- Holds the duct of an underwater thruster centred round its propeller; four struts per thruster, 90° apart.
- Datum: the propeller's axis. The aluminium motor nose has a flat 31.8 mm from it, which can take a socket up to 2 mm deep and an M5 thread.
- The nylon duct has an inside radius of 96 mm and an outside radius of 110 mm at the struts. Holes and seats may be cut in it.
- The duct slides on after the propeller, so struts must enter from outside.
- Nothing may stand out of the duct's outer surface.
- Load: at most 250 N along the axis on the duct, shared by four.
- Seawater to 1,500 m; the strut stands in the propeller's flow.
- 24 a year.

The strut has to pass through the duct, reach the nose and still hold the duct in place. A round post with a collar does all three. It is turned from 6061 bar and drilled through from both ends at 5.5 mm, so that one long M5 screw clamps it to the nose.

The length is 72.7 mm. Its foot sits in a socket 1.5 mm deep, 30.3 mm from the axis. The 11.9 mm shank fits 12 mm holes. The collar, 15 mm across and 2 mm thick, lands on a seat 101 mm out. The screw's head then ends at 108 mm, inside the duct's 110 mm.

Each strut carries 250 / 4 = 63 N. Taken as a cantilever of 67 mm, that is 4.2 Nm on a section of 158 mm³, or 27 MPa. The foot has a 0.4 mm chamfer to find its socket.

The model, in CadQuery:

```python
"""Strut. It stands on z = 0 with its foot, which is 30.3 mm from the propeller's axis; z runs outward to the collar."""

import cadquery as cq

STRUT_D = 12
STRUT_FLAT = 31.8
STRUT_SEAT = 103
STRUT_SOCKET, STRUT_COLLAR, STRUT_COLLAR_T = 1.5, 15, 2  # each strut goes in through the duct, into a socket in the nose
STRUT_AT_ROOT = STRUT_FLAT - STRUT_SOCKET
STRUT_L = STRUT_SEAT - STRUT_AT_ROOT
CLEAR = {3: 3.4, 4: 4.5, 5: 5.5, 6: 6.6, 8: 9, 10: 11}


shank, neck = STRUT_D - 0.1, STRUT_L - STRUT_COLLAR_T
strut = (
    cq.Workplane("XY")
    .circle(shank / 2)
    .extrude(neck)
    .edges("<Z")
    .chamfer(0.4)
    .faces(">Z")
    .workplane()
    .circle(STRUT_COLLAR / 2)
    .extrude(STRUT_COLLAR_T)
    .faces(">Z")
    .workplane()
    .hole(CLEAR[5])
)

result = strut
```
